Four identical push keys per meter, 120 a year, pass a finger's press on to small switches. Heights are from the face of the circuit board.

Each switch has a case 6 square and 3.5 high, and a round button, 3.5 across, whose top is at 5.0. It clicks after 0.25 mm at 3.5 N. The keys stand 10 apart. A cover strip lies over them: its underside is at 6.0 within a trough 10 wide, its face at 9.0, and each key comes through a 6.6 hole.

The keys must not fall out or rattle loose, must be felt with gloves on, and must reach the click even though printed parts and switches vary by a few tenths. The meter is used indoors, in dust.

The key simply lies on its button and is kept in by the strip, so it needs no fixing. A collar 8 across and 1.2 thick is too large for the 6.6 hole, and leaves 2 between neighbours.

A recess in the foot, 4 across and 0.6 deep, sits over the button and centres the key. Its rim is then at 4.4, 0.9 above the switch's case. The click needs only 0.25, so some tenths of scatter cannot make the rim touch first. Above the collar 0.4 is free under the strip.

The stem is 6 across, with 0.3 of play all round. At 5.7 high the key ends 1.1 above the strip's face, with a 1 mm rounded edge, easy to find with a glove.

PA12 powder printing makes a whole year's keys in a corner of one build.

The model, in build123d:

```python
"""Key. The origin lies in the middle of its foot, 4.4 above the circuit board's face."""

from build123d import *

KEY_D = 6
KEY_FOOT = 4.4  # above the board: a key's rim stays clear of its switch's case until the longest click is through
KEY_H = 5.7
KEY_COLLAR = (8, 1.2)  # each key lies on its switch's button, shut in under the strip
UP = (Align.CENTER, Align.CENTER, Align.MIN)
high = KEY_H

with BuildPart() as key:
    Cylinder(KEY_D / 2, high, align=UP)
    fillet(key.edges().sort_by(Axis.Z)[-1], 1)
    Cylinder(KEY_COLLAR[0] / 2, KEY_COLLAR[1], align=UP)
    Hole(4 / 2, 5 - KEY_FOOT)

result = key.part
```
